The lid of a survey boat's hatch is locked by a quarter turn from above. You design the piece that the hand turns; it must also serve to lift the lid.

Zero is the lid's top face, and the axis is upright.
- The lid has a 10.4 mm hole, and a boss that ends at -16.8.
- Round the hole is a recess 1.5 deep, from 11.8 to 17 mm across, with a 12 x 2 O-ring that must be pressed from above.
- A finger dish, 1.5 deep and 58 x 22, is centred 37 mm from the axis, its length across that line. The head points to it when locked; a quarter turn on, where the head stands as the lid is lifted, the lid is flat.
- Below, a locking plate 2.5 mm thick with a 7.25 mm square hole must turn with your part, its upper face at -17. When locked, a catch on the hatch's frame holds it down there against the push of the lid's seal.

Turning takes 1 N m and lifting 50 N. Expect wet, cold fingers, rain and sun. Output is 120 a year.

Wet fingers want something to hook under, so the head is a tee: a bar 48 mm long, 37 mm from the axis and, when locked, over the dish. Its underside stands 12 mm above the lid, which with the dish makes 13.5 mm. But the lid is lifted unlocked, with the bar a quarter turn from the dish, and then only the 12 mm is left, about what a fingertip needs. A tee on a lower hub, 4.5 mm above the lid, would miss that by 7.5 mm. At that radius 1 N m takes only 27 N.

I mill it in one piece from 6061-T6 bar and anodise it. The tee is 3.5 mm thick. Lifting with 50 N bends the arm at the hub to about 70 MPa. The top edges are chamfered 1 mm.

A 19 mm hub covers the O-ring's recess. Locked, it is drawn down onto the lid and squeezes the ring by 0.5 mm; unlocked, the ring lifts the handle by its 0.2 mm of play and stays squeezed by 0.3 mm. The 10 mm stem runs down to -17, 0.2 mm past the boss, so the locking plate turns freely. The 7 mm square below is 2.3 mm long, shorter than the plate, so that an M4 screw in its end clamps the plate on the stem's shoulder.

The model, in FreeCAD:

```python
"""Latch handle. z points up, and z = 0 lies 7 mm below the lid's top face."""

import math
import FreeCAD as App
import Part
from FreeCAD import Vector

FRAME_TOP = 7
CATCH_Z = -10
STEM_D = 10
SQUARE = 7
CAM_T = 2.5
TEE_UNDER, LATCH_TOP = FRAME_TOP + 12, FRAME_TOP + 15.5  # heights of the tee's underside and top; a fingertip goes under the bar, even away from the dish


PITCHES = {3: 0.5, 4: 0.7, 5: 0.8, 6: 1, 8: 1.25}


def tapped(d, thread):
    """A blind tapped hole below z = 0: the thread, three pitches of core hole and the drill's point."""
    core, depth = (d - PITCHES[d]) / 2, thread + 3 * PITCHES[d]
    point = core * math.tan(math.radians(31))
    hole = Part.makeCylinder(d / 2, thread, Vector(0, 0, -thread))
    hole = hole.fuse(Part.makeCylinder(core, depth - thread, Vector(0, 0, -depth)))
    hole = hole.fuse(Part.makeCone(0, core, point, Vector(0, 0, -depth - point)))
    return hole.removeSplitter()


TEE_HUB_R, TEE_ARM, TEE_BAR, TEE_EDGE, SQUARE_END, LATCH_THREAD = 9.5, (37, 11), (48, 10), 1, CATCH_Z - CAM_T + 0.2, 9


def tee_plan():
    r = 3.5  # fillets in the corners beside the arm
    arm, end_r = TEE_ARM[1] / 2, TEE_BAR[1] / 2
    bar_x, end_y = TEE_ARM[0], TEE_BAR[0] / 2 - end_r
    near, far = bar_x - end_r, bar_x + end_r
    y = arm + r
    x = math.sqrt((TEE_HUB_R + r) ** 2 - y ** 2)
    a = math.degrees(math.atan2(y, x))  # where the hub meets its fillets

    def arc(radius, cx, cy, start, end):
        return Part.makeCircle(radius, Vector(cx, cy, 0), Vector(0, 0, 1), start, end)

    def line(x1, y1, x2, y2):
        return Part.makeLine(Vector(x1, y1, 0), Vector(x2, y2, 0))

    edges = [
        arc(TEE_HUB_R, 0, 0, a, 360 - a),
        arc(r, x, -y, 90, 180 - a),
        line(x, -arm, near - r, -arm),
        arc(r, near - r, -y, 0, 90),
        line(near, -y, near, -end_y),
        arc(end_r, bar_x, -end_y, 180, 360),
        line(far, -end_y, far, end_y),
        arc(end_r, bar_x, end_y, 0, 180),
        line(near, end_y, near, y),
        arc(r, near - r, y, 270, 360),
        line(near - r, arm, x, arm),
        arc(r, x, y, 180 + a, 270),
    ]
    return Part.Face(Part.Wire(edges))


plan = tee_plan().translated(Vector(0, 0, TEE_UNDER))
handle = plan.extrude(Vector(0, 0, LATCH_TOP - TEE_UNDER))
handle = handle.makeChamfer(TEE_EDGE, [e for e in handle.Edges if e.CenterOfMass.z > LATCH_TOP - 0.01])

hub = Part.makeCylinder(TEE_HUB_R, TEE_UNDER - FRAME_TOP, Vector(0, 0, FRAME_TOP))
stem = Part.makeCylinder(STEM_D / 2, FRAME_TOP - CATCH_Z, Vector(0, 0, CATCH_Z))
square = Part.makeBox(SQUARE, SQUARE, CATCH_Z - SQUARE_END, Vector(-SQUARE / 2, -SQUARE / 2, SQUARE_END))
handle = handle.multiFuse([hub, stem, square]).removeSplitter()

hole = tapped(4, LATCH_THREAD)
hole.Placement = App.Placement(Vector(0, 0, SQUARE_END), App.Rotation(Vector(1, 0, 0), 180))
handle = handle.cut(hole)

result = handle
Part.show(result)
```
